Design the piece that joins a 4.00-8 wheel to its driven axle. Take the outer face of the outboard axle bearing as datum. The bearing's inner ring is 33.6 mm across. Its housing ends 3 mm out, with an opening of 44 mm. The axle is 25 mm in diameter up to 34 mm out, where it steps down to an M20 x 1.5 thread for the nut that clamps the row. An 8 x 7 x 32 mm key, centred 16.5 mm out, stands 3 mm proud. The wheel's disc seats 29 mm out. It is 3 mm thick and flat to 134 mm diameter, with a 52.2 mm centre hole and four M12 bolts, 16 mm long, on a 100 mm circle. Peak torque is 200 Nm, the wheel carries up to 1,940 N, and mud and water reach everything. Yearly need: 40.

The key settles the material. 200 Nm at 12.5 mm radius is 16,000 N on a flank 3 mm high and 24 mm long between the key's round ends: 222 MPa. That is too near the yield of 6061 aluminium, so the hub is C45, turned, broached and zinc plated.

At the bearing it starts as a 33.5 mm face that presses on the inner ring only. A 36 mm boss then passes the 44 mm opening, and the body widens to 52 mm only 6 mm out, 3 mm clear of the housing. The keyway leaves as little as 1.7 mm of wall in that boss, and only 0.45 mm at the 33.5 mm face. I accept this, as the key's straight flanks start 4.5 mm out, and the 52 mm body backs most of the key.

The 125 mm flange is 12 mm thick and tapped M12, so the bolts use its full depth. A 52 mm nose centres the wheel. The hub ends 36 mm out, 2 mm past the axle's shoulder, so the nut clamps the hub and not the axle.

The model, in CadQuery:

```python
"""Wheel hub. z points outward along the axle; the brief's datum, the bearing's outer face, is at z = 60."""

import cadquery as cq

LEAD_IN = 0.5
WHEEL_CIRCLE = 100
HUB_D, HUB_BACK, HUB_FLANGE, HUB_NOSE, HUB_PILOT = 125, 60, (77, 89), 96, 52
AXLE_D = 25
KEY_W, KEY_H, KEY_SEAT = 8, 7, 4  # DIN 6885 A
KEYWAY = (KEY_W + 0.02, AXLE_D / 2 + KEY_H - KEY_SEAT + 0.3)  # in the hubs: width, and top from the axis

bore, pilot, rim = AXLE_D / 2, HUB_PILOT / 2, HUB_D / 2
back, nose = HUB_BACK, HUB_NOSE
inner, outer = HUB_FLANGE

hub = (
    cq.Workplane("XZ")
    .polyline([
        (bore, back + LEAD_IN), (bore + LEAD_IN, back),
        (33.5 / 2, back), (36 / 2, back + 1.25), (36 / 2, back + 6),
        (pilot - 1, back + 6), (pilot, back + 7),
        (pilot, inner - 2), (pilot + 2, inner),
        (rim - 1, inner), (rim, inner + 1),
        (rim, outer - 1), (rim - 1, outer),
        (pilot, outer), (pilot, nose - 1), (pilot - 1, nose),
        (bore + LEAD_IN, nose), (bore, nose - LEAD_IN),
    ])
    .close()
    .revolve(360, (0, 0, 0), (0, 1, 0))
)

bolt_holes = (
    cq.Workplane("XY", origin=(0, 0, inner))
    .polarArray(WHEEL_CIRCLE / 2, 45, 360, 4)
    .circle(12 / 2)
    .extrude(outer - inner)
)

keyway = (
    cq.Workplane("XY", origin=(0, 0, back))
    .box(KEYWAY[1], KEYWAY[0], nose - back, centered=(False, True, False))
)

result = hub.cut(bolt_holes).cut(keyway)
```
